We need the filtering medium for a disposable gas turbine pre-filter: one piece per filter, 20,000 a year. It merges fog into drops and holds coarse dust.

It sits in a plastic box with a room 585.4 mm square and 22 mm deep, between two open lattices. Hot melt bonds it to their bars and seals its downstream edge. No air may pass round it, and it must not flutter. Water must sink through it to drains in the bottom wall.

- Air: 3,150 m³/h, straight through the depth.
- Pressure drop: 35 Pa at most when clean, lattices included; changed at 250 Pa, when the air pushes with 88 N.
- Dust class: G3 to EN 779.
- Fog: up to 0.5 g/m³; air up to 70 °C.
- Mass: 400 g at most, dry.

Fog and coarse dust call for an open medium with depth, through which drops can sink. I choose reticulated polyether foam, 20 pores an inch: its cells are open, and polyether resists water better than polyester foam.

The piece is a plain square cut to length from a roll of its own width. It has no holes, since any hole would be a bypass.

At 587.4 mm it is 2 mm larger than its room, so it presses on all four walls. At 23 mm thick it is squeezed by 1 mm between the lattices. That is about 4%, enough to keep it in contact without closing the pores much.

At 22 kg/m³ it weighs 0.5874² x 0.023 x 22 = 0.175 kg, well under the limit. The pore size is the same throughout, so dust may load the upstream layers first. Clean pressure drop, dust class and life at 70 °C all need testing at this thickness.

The model, in CadQuery:

```python
"""Pad. One open blanket, which coalesces the mist and holds the coarse dust."""

import cadquery as cq

FACE = 592  # fits the 610 x 610 holding frame of EN 15805
SHEET = 1.5  # polypropylene; the rim bears the inward pull of the loaded bars
GLUE_LINE = 0.3  # hot melt between the lapped walls
INNER = dict(size=FACE - 2 * (SHEET + GLUE_LINE))  # the box is two trays, one inside the other; this is the inner one, over its walls
ROOM = INNER["size"] - 2 * SHEET
PAD = ROOM + 2  # cut larger than its room, so that no air passes round it
PAD_LOFT = 23  # free; it presses 1 into the front lattice and its hot melt

pad = (
    cq.Workplane("XY")
    .rect(PAD, PAD)  # at its free size; edges and corners are tucked into the inner tray
    .extrude(PAD_LOFT)
)

result = pad
```
